A concrete screed carries 40 L of petrol in a welded tank beside its engine. This part makes the tank's top, inner side and bottom, and carries its feet; a bent sheet shell closes the outer side, 80 mm outboard, and both ends, at 231 mm fore and aft. All places are from the centre of the bed's four M8 threads, which lie at ±50 mm across and ±257 mm along. There is room for 88 mm outboard, 100 mm inboard and 615 mm up, where cables cross the tank's front end. A 44.45 mm filler neck enters the top 48 mm outboard and 10 mm forward; a 52 mm sender spigot enters it 150 mm aft. A like spigot for the fuel valve enters the inner side 170 mm forward and 55 mm up. A heat shield against the engine is welded to the inner side from 215 to 585 mm up, and stands 14 mm off it. The machine shakes. 120 a year.

Three faces from one sheet save two long seams that could leak, so the part is a channel, laser-cut and bent from 3 mm S235, which bends and welds well.

The channel is 164 mm wide and 600 mm high. With the shell's ends at ±231 mm the inside measures about 154 × 456 × 594 mm, or 42 L. Top and bottom stand 4 mm past the shell on its three sides, a ledge for the weld.

The bottom runs on by 35 mm at each end as feet, with 9 mm holes over the bed's threads, so no brackets are needed. The feet are 130 mm wide.

The holes for neck and spigots are 0.3 mm larger than what enters them, so the bosses locate themselves for welding. The valve's hole sits low, but its middle is 52 mm above the tank's floor. About 154 × 456 × 52 mm, or 3.7 L, stays behind, so some 38 of the 42 L can be drawn.

The model, in CadQuery:

```python
"""Fuel tank top."""

import cadquery as cq

T3 = 3.04
BEND_R = {T3: 3.2}
CLEAR = {8: 9}
FUEL_TANK, TANK_OUT, TANK_Y, TANK_FOOT = (160, 470, 600), 412, 1765, 35
TANK_SCREWS = [(x, y * (FUEL_TANK[1] / 2 + 22)) for x in (-50, 50) for y in (-1, 1)]
NECK_AT = (380, 1755)
NECK_D = 44.45
TOP_BOSS_Y = 150
FUEL_TAP_AT = (-170, 55)
FUEL_BOSS = (42, 52, 60)

w, l, h = FUEL_TANK
spigot = FUEL_BOSS[1]

# Top, inner side and bottom, which runs on as the feet.
inside = (
    cq.Workplane("XY", origin=(-w / 2 + T3, 0, T3))
    .box(w + 4, l + 2, h - 2 * T3, centered=(False, True, False))
    .edges("|Y and <X")
    .fillet(BEND_R[T3])
)
top = (
    cq.Workplane("XY", origin=(-w / 2, 0, 0))
    .box(w + 4, l, h, centered=(False, True, False))
    .edges("|Y and <X")
    .fillet(BEND_R[T3] + T3)
    .cut(inside)
)

feet = (
    cq.Workplane("XY")
    .rect(w - 30, l + 2 * TANK_FOOT)
    .extrude(T3)
    .edges("|Z")
    .fillet(10)
)
screws = cq.Workplane("XY").pushPoints(TANK_SCREWS).circle(CLEAR[8] / 2).extrude(T3)
top = top.union(feet).cut(screws)

# Where the filler neck stands on the tank
neck = (
    cq.Workplane("XY", origin=(0, 0, h - T3))
    .center(NECK_AT[0] - TANK_OUT + w / 2, NECK_AT[1] - TANK_Y)
    .circle((NECK_D + 0.3) / 2)
    .extrude(T3)
)
top_boss = (
    cq.Workplane("XY", origin=(0, TOP_BOSS_Y, h - T3))
    .circle((spigot + 0.3) / 2)
    .extrude(T3)
)
side_boss = (
    cq.Workplane("YZ", origin=(-w / 2, 0, 0))
    .center(*FUEL_TAP_AT)
    .circle((spigot + 0.3) / 2)
    .extrude(T3)
)

result = top.cut(neck).cut(top_boss).cut(side_boss)
```
